We need 200 base frames a year for a flooded robot that crawls on yacht hulls in salt water and sun, held on by water drawn in under its floor. With z up from the hull and y forward from the centre, it carries axle hangers below z 142.5 (M4 at x 15, y 135 and 151, and half a turn round), a pump bridge at z 145.5 (x ±156, y −100 and 18), a shell (x ±180, y −175 and 177, and a screw through each side of its skirt at y 0, z 136), M5 side pins at x ±142 (y ±59, z 33; y ±96, z 118.5), two 47.6 mm motor cans at y −47, z 77.4 that slide 3 mm at 21° with their M5 clamp screws (y −79 and −15, z 104.4; y −47, z 119.4) and 7 mm keepers (y −87, z 82.4), and a 224 x 44 mm filter collar at y 65.5, whose locks turn on 6 mm sleeves at x ±125. It clears 112 mm rollers at y ±157, z 56 and a brush sweeping 35 mm about y 0, z 33, and takes a 400 N upward haul on the bridge at y −60.

So many fixing points on one frame suit a moulding, and ASA stands sun and salt water. The shape is a tub hung from a deck, with walls 3 to 4 mm thick, but 2.5 mm at the foot of the side lips and at the front of the deck's rim.

The tub's end walls stay within y ±97 up to z 76, about 4 mm clear of the rollers, and flare out above that. A tunnel of 36 mm radius passes over the brush with 1 mm to spare. The floor lies 16 mm above the hull. Side lips reach down to 8 mm to hold the suction, and pads behind the walls take screws for rubber strips that close most of the rest.

The bridge screws into deck bosses. With the haul at y −60, the rear pair take 400 × 78/118/2 = 132 N each. The can holes are slots that give 3 mm of travel at 21°.

The tool parts at the deck's lip. Two slides form the side walls with their pin and motor holes, so their outer faces need no draft and seat pins and motors flat. Flap-covered drains in floor and nose empty the body when it is hauled out.

The model, in CadQuery:

```python
"""Chassis."""

import math
import cadquery as cq

SIDES = (-1, 1)  # left, right
DRAFT = 1
LEAST_DRAFT = 0.6
CLEAR = {3: 3.4, 4: 4.5, 5: 5.5}  # ISO 273 medium
PILOT = {2.9: 2.3, 3.5: 2.8, 4.2: 3.3, 4.8: 3.8}  # for thread-forming screws
AXLE_Y = 157
ROAD_Y, ROAD_Z = 59, 33
POST_Y, POST_Z = 96, 118.5
MOTOR_Y, MOTOR_Z = -47, 77.4  # centres of a 400-5M belt to the rear roller, and of a 170-5M belt from its idler to the brush
SHELL_T = 2.5
RIM_X, RIM_REAR, RIM_FRONT, RIM_CORNER, RIM_EDGE = 193, -188, 190, 16, 6
RIM_LEAN, RIM_REAR_LEAN, RIM_FRONT_LEAN = 3, 17, 1
LEDGE_Z = 148
CORNER_SCREWS = [(s * 180, y) for s in SIDES for y in (-175, 177)]
SKIRT_SCREW_Z = 136
PINS = [(y, z) for r, z in ((ROAD_Y, ROAD_Z), (POST_Y, POST_Z)) for y in (-r, r)]
SUPPORT_HOLES = [(15, -22), (15, -6)]
UNIT_SLIDE, UNIT_SLOPE = 3, 21  # the slots that set the drive belt lie square to the brush belt, which keeps its centres
BRUSH_CORE_D = 28
WALL_X, WALL_T, FLOOR_Z = 142, 3, 16
TUB_Y, FLARE_Z, FLARE_Y = 97, 76, 125
SUCTION_GAP, SUCTION_LIP = 8, 2.5  # the rigid lips that back the side aprons
APRON_BAR_W = 11
APRON_SCREW_Z, APRON_PAD_W, APRON_PILOT = FLOOR_Z + APRON_BAR_W / 2, 5.2, 7
END_APRON_SCREWS, SIDE_APRON_SCREWS = (-126, -42, 42, 126), (46, 84)
CRADLE_R = BRUSH_CORE_D / 2 + 1.5
DECK_Z, LIP_Z, SLIDE_Z = LEDGE_Z - SHELL_T, 130, 126
TUNNEL_R = 36
BRIDGE_SCREWS = [(s * 156, y) for s in SIDES for y in (-100, 18)]
INLET_Y, INLET_L, INLET_W, INLET_CORNER, INLET_LEAD = 65.5, 226, 46, 7, 1.5
DRAIN_Y, DRAIN_D, DRAIN_STEP = -66, 8, 11
NOSE_DRAIN_X, NOSE_DRAIN_Y = -49, 146
WEEP_Y, WEEP_D = 20, 4
SLOT_Y = 3.5
BAR_Y = -13
BAR_STEP = 52
LOCK_X = 125
LOCK_SLEEVE_D = 6
UNIT_HOLE = 48.2
CLAMP_SCREWS = [(-32, 27), (0, 42), (32, 27)]  # y and z from the motor's axis; a straight driver passes over both cans
KEEPER = (-40, 5)
KEEPER_D = 7


def sin(angle):
    return math.sin(math.radians(angle))


def cos(angle):
    return math.cos(math.radians(angle))


def tan(angle):
    return math.tan(math.radians(angle))


def facing(point, way, lean, inset=0):
    """The plane of a wall through point that looks toward way and leans back by lean."""
    normal = cq.Vector(way[0], way[1], 0) * cos(lean) + cq.Vector(0, 0, sin(lean))
    return cq.Plane(cq.Vector(*point) - normal * inset, xDir=(-way[1], way[0], 0), normal=normal)


def beside(side, x, y=0, z=0):
    """A place on the left or right side: its z points outward and its y up."""
    return cq.Location(cq.Plane((side * x, y, z), xDir=(0, side, 0), normal=(side, 0, 0)))


def on_skirt(side):
    return cq.Location(facing((side * (RIM_X + (LEDGE_Z - SKIRT_SCREW_Z) * tan(RIM_LEAN)), 0, SKIRT_SCREW_Z), (side, 0), RIM_LEAN))


def along(at, x):
    return at * cq.Location(cq.Vector(x, 0, 0))


END_APRONS = [cq.Location(facing((0, s * (TUB_Y - (FLARE_Z - APRON_SCREW_Z) * tan(DRAFT)), APRON_SCREW_Z), (0, s), -DRAFT)) for s in SIDES]
SIDE_APRONS = [(beside(s, WALL_X, 0, APRON_SCREW_Z), way) for s in SIDES for way in SIDES]
APRON_SCREWS = [*[along(at, x) for at in END_APRONS for x in END_APRON_SCREWS], *[along(at, way * x) for at, way in SIDE_APRONS for x in SIDE_APRON_SCREWS]]
DRAINS = [(0, DRAIN_Y, FLOOR_Z), (NOSE_DRAIN_X, NOSE_DRAIN_Y, DECK_Z - WALL_T)]


def outside(plane):
    """All that lies beyond a plane, to be cut away."""
    return cq.Workplane(plane).rect(4 * RIM_X, 4 * RIM_X).extrude(2 * RIM_X)


def placed(body, places):
    """Copies of a body at several places."""
    return cq.Workplane(obj=cq.Compound.makeCompound([body.val().moved(at) for at in places]))


def outline(points, plane="XZ"):
    """A closed outline; on XZ, the half section of a round piece as (radius, height)."""
    return cq.Workplane(plane).polyline(points).close()


def boss(d, height, draft=LEAST_DRAFT):
    """A drafted boss or core pin that stands on z = 0; with a negative height it hangs."""
    section = outline([(0, 0), (d / 2, 0), (d / 2 - abs(height) * tan(draft), height), (0, height)])
    return section.revolve(360, (0, 0, 0), (0, 1, 0))


def drill(d, depth):
    return cq.Workplane("XY").circle(d / 2).extrude(-depth)


def rim_body(t, foot, top):
    body = cq.Workplane("XY", origin=(0, 0, foot)).box(3 * RIM_X, 3 * RIM_X, top - foot, centered=(True, True, False))
    for x, y, way, lean in ((RIM_X, 0, (1, 0), RIM_LEAN), (-RIM_X, 0, (-1, 0), RIM_LEAN),
                            (0, RIM_FRONT, (0, 1), RIM_FRONT_LEAN), (0, RIM_REAR, (0, -1), RIM_REAR_LEAN)):
        body = body.cut(outside(facing((x, y, LEDGE_Z), way, lean, t)))
    body = body.edges("not #Z").fillet(RIM_CORNER - t)
    return body.faces(">Z").edges().fillet(max(RIM_EDGE - t, 1))


def arch(r):
    """A round arch over the brush axle, open toward the hull."""
    y, z = r * cos(2 * DRAFT), ROAD_Z + r * sin(2 * DRAFT)
    foot_y, foot_z = y + ROAD_Z * sin(2 * DRAFT), z - ROAD_Z * cos(2 * DRAFT)
    return (
        cq.Workplane("YZ")
        .moveTo(-foot_y, foot_z)
        .lineTo(-y, z)
        .threePointArc((0, ROAD_Z + r), (y, z))
        .lineTo(foot_y, foot_z)
        .close()
        .extrude(RIM_X, both=True)
    )


def tub_body(t, top, reach):
    """The tub, t inside its outer face, with the tunnel of the central brush."""
    flare = (FLARE_Y - TUB_Y) / (DECK_Z - WALL_T - FLARE_Z)
    knee = FLARE_Z + t * (math.hypot(1, flare) - 1) / flare
    half = [(TUB_Y - t - (knee - FLOOR_Z - t) * tan(DRAFT), FLOOR_Z + t), (TUB_Y - t, knee), (TUB_Y - t + (top - knee) * flare, top)]
    return (
        outline([*half, *[(-y, z) for y, z in reversed(half)]], "YZ")
        .extrude(reach, both=True)
        .cut(arch(TUNNEL_R + t))
        .edges("|X")
        .edges("<Z")
        .filter(lambda e: t > 0 or abs(e.Center().y) < TUB_Y / 2)
        .fillet(WALL_T + 1 - t)
    )


def tub_room(t=WALL_T):
    room = tub_body(t, LEDGE_Z, WALL_X)
    for s in SIDES:
        room = room.cut(outside(facing((s * (WALL_X - t), 0, SLIDE_Z), (s, 0), -LEAST_DRAFT)))
    return room


def suction_lip():
    """One runs along each side of the floor and shuts that end of the tunnel, but for a cradle that the brush passes through."""
    half = TUB_Y - (FLARE_Z - SUCTION_GAP) * tan(DRAFT)
    between = (
        cq.Workplane("XY", origin=(0, 0, SUCTION_GAP))
        .rect(2 * (WALL_X - SUCTION_LIP), 2 * FLARE_Y)
        .extrude(FLARE_Z, taper=DRAFT)
    )
    return (
        outline([(-half, SUCTION_GAP), (half, SUCTION_GAP), (TUB_Y, FLARE_Z), (-TUB_Y, FLARE_Z)], "YZ")
        .extrude(WALL_X, both=True)
        .cut(between)
        .cut(arch(CRADLE_R))
    )


def inlet_outline(grow=0):
    return cq.Sketch().rect(INLET_L + 2 * grow, INLET_W + 2 * grow).vertices().fillet(INLET_CORNER + grow)


def wall_holes():
    clamp_d, keeper_d = CLEAR[5], KEEPER_D + 0.4
    return (
        cq.Workplane("YZ")
        .pushPoints(PINS)
        .circle(CLEAR[5] / 2)
        .center(MOTOR_Y, MOTOR_Z)
        .slot2D(UNIT_SLIDE + UNIT_HOLE, UNIT_HOLE, UNIT_SLOPE)
        .pushPoints(CLAMP_SCREWS)
        .slot2D(UNIT_SLIDE + clamp_d, clamp_d, UNIT_SLOPE)
        .pushPoints([KEEPER])
        .slot2D(UNIT_SLIDE + keeper_d, keeper_d, UNIT_SLOPE)
        .extrude(WALL_X, both=True)
    )


def apron_pad():
    """It stands on the floor behind an apron's screw; its top slopes, so that the bag slips past."""
    return (
        cq.Workplane(cq.Plane((0, FLOOR_Z + 1 - APRON_SCREW_Z, -APRON_PILOT), (1, 0, 0), (0, 1, 0)))
        .center(0, -(APRON_PILOT - 1) / 2)
        .rect(APRON_PAD_W, APRON_PILOT - 1)
        .extrude(2 * APRON_PILOT, taper=DRAFT)
        .cut(outside(cq.Plane((0, APRON_PAD_W / 2, -APRON_PILOT), (1, 0, 0), (0, 1, -1))))
    )


SKIRT_GAP, SKIRT_PILOT, GATE_ROOM = 0.2, 20, 0.5
BAR_SCREWS = [(s * BAR_STEP / 2, BAR_Y) for s in SIDES]

under = DECK_Z - WALL_T
half = [(WALL_X, 0), (WALL_X, SLIDE_Z), (WALL_X + (LEDGE_Z - SLIDE_Z) * tan(DRAFT), LEDGE_Z)]
tub = tub_body(0, under + 1, WALL_X + 1).intersect(
    outline([*half, *[(-x, z) for x, z in reversed(half)]]).extrude(RIM_X, both=True)
)

part = (
    rim_body(SHELL_T + SKIRT_GAP, LIP_Z, DECK_Z)
    .cut(rim_body(SHELL_T + SKIRT_GAP + WALL_T, LIP_Z - 1, under))
    .cut(outside(facing((0, RIM_FRONT, LEDGE_Z), (0, 1), RIM_FRONT_LEAN, SHELL_T + SKIRT_GAP + GATE_ROOM)))
    .union(tub)
    .union(suction_lip())
    .cut(tub_room())
)

# lugs for the skirt screws
lugs = (
    cq.Workplane(cq.Plane((0, 0, under + 1), (1, 0, 0), (0, 0, -1)))
    .rarray(2 * (RIM_X - 10), 1, 2, 1)
    .rect(11, 6.5)
    .extrude(under - LIP_Z, taper=LEAST_DRAFT)
)
part = part.union(lugs)

deck_screws = CORNER_SCREWS + BRIDGE_SCREWS
part = part.union(placed(boss(9.5, LIP_Z - under), [cq.Location(cq.Vector(x, y, under)) for x, y in deck_screws]))
part = part.cut(placed(boss(PILOT[4.2], LIP_Z - DECK_Z), [cq.Location(cq.Vector(x, y, DECK_Z)) for x, y in deck_screws]))
part = part.cut(
    cq.Workplane("XY", origin=(0, 0, DECK_Z))
    .pushPoints([(s * x, s * (AXLE_Y + y)) for s in SIDES for x, y in SUPPORT_HOLES])
    .circle(CLEAR[4] / 2)
    .extrude(-WALL_T)
)

part = part.cut(cq.Workplane("XY", origin=(0, INLET_Y, FLOOR_Z)).placeSketch(inlet_outline()).extrude(WALL_T))
part = part.cut(
    cq.Workplane("XY", origin=(0, INLET_Y, FLOOR_Z + WALL_T - INLET_LEAD))
    .placeSketch(inlet_outline(), inlet_outline(INLET_LEAD).moved(cq.Location(cq.Vector(0, 0, INLET_LEAD))))
    .loft()
)  # eases a full bag out

part = part.union(placed(apron_pad(), APRON_SCREWS))

inlet_floor = cq.Workplane("XY", origin=(0, INLET_Y, FLOOR_Z))
part = part.cut(inlet_floor.pushPoints([(s * LOCK_X, 0) for s in SIDES]).circle(LOCK_SLEEVE_D / 2 + 0.15).extrude(WALL_T))
# the front trough runs dry through these
part = part.cut(
    cq.Workplane("XY", origin=(0, INLET_Y, FLOOR_Z))
    .pushPoints([(s * LOCK_X, WEEP_Y) for s in SIDES])
    .circle(WEEP_D / 2)
    .extrude(WALL_T)
)

for at, columns in zip(DRAINS, (8, 6)):
    part = part.cut(
        cq.Workplane("XY", origin=at)
        .pushPoints(BAR_SCREWS)
        .circle(CLEAR[3] / 2)
        .center(0, SLOT_Y)
        .rarray(DRAIN_STEP, DRAIN_STEP, columns, 2)
        .circle(DRAIN_D / 2)
        .extrude(WALL_T)
    )

part = part.cut(wall_holes())
part = part.cut(placed(drill(PILOT[3.5], SKIRT_PILOT), [on_skirt(s) for s in SIDES]))
part = part.cut(placed(drill(PILOT[2.9], APRON_PILOT), APRON_SCREWS))

result = part
```
